- Stiffens the floor of a vacuum chamber from below. A lift hangs from that floor, and any bow tilts the plate on which parts are printed.
- Floor: 304 plate, 40 mm thick, resting on two bars whose inner edges lie 440 mm either side of the middle.
- Seat: a flat land on the underside, 870 mm long, centred between the bars. The part runs along it.
- Load at pump-down: up to 35 N per mm of length, upward.
- Allowed bow over the 880 mm span: 0.05 mm.
- A round flange comes within 30 mm of the part's centre line on one side.
- Two per machine, 24 a year.

Stiffness sizes this part. The floor alone, as a strip carrying 35 N/mm, would bow about 0.8 mm. A rib 150 mm deep and 30 mm thick, with 200 mm of floor acting as its flange, has about 35 million mm⁴ and bows about 0.04 mm in bending. It is short for its depth, so shear adds about 0.008 mm: 0.048 mm in all, only just inside the 0.05 mm allowed. Stress is small: 3.4 kN m on the rib by itself gives 30 MPa. I use 304 because it is welded to a 304 floor. Half its thickness is 15 mm, so it clears the flange by 15 mm. It is 860 mm long and stops 10 mm short of each bar. The bending moment falls toward the bars, so the depth drops to 70 mm over the last 80 mm. At 30 mm thick I cut it by plasma; the straight top edge is the only one that has to fit.

The part in FreeCAD (millimetres):

```python
"""Floor rib."""

import FreeCAD as App
import Part
from FreeCAD import Vector

FLOOR_RIB = (860, 150, 30)

half, deep, thick = FLOOR_RIB[0] / 2, FLOOR_RIB[1], FLOOR_RIB[2]
points = [(-half, 0), (-half, -70), (80 - half, -deep), (half - 80, -deep), (half, -70), (half, 0)]
outline = Part.makePolygon([Vector(x, -thick / 2, z) for x, z in points + points[:1]])
rib = Part.Face(outline).extrude(Vector(0, thick, 0))

result = rib
Part.show(result)
```
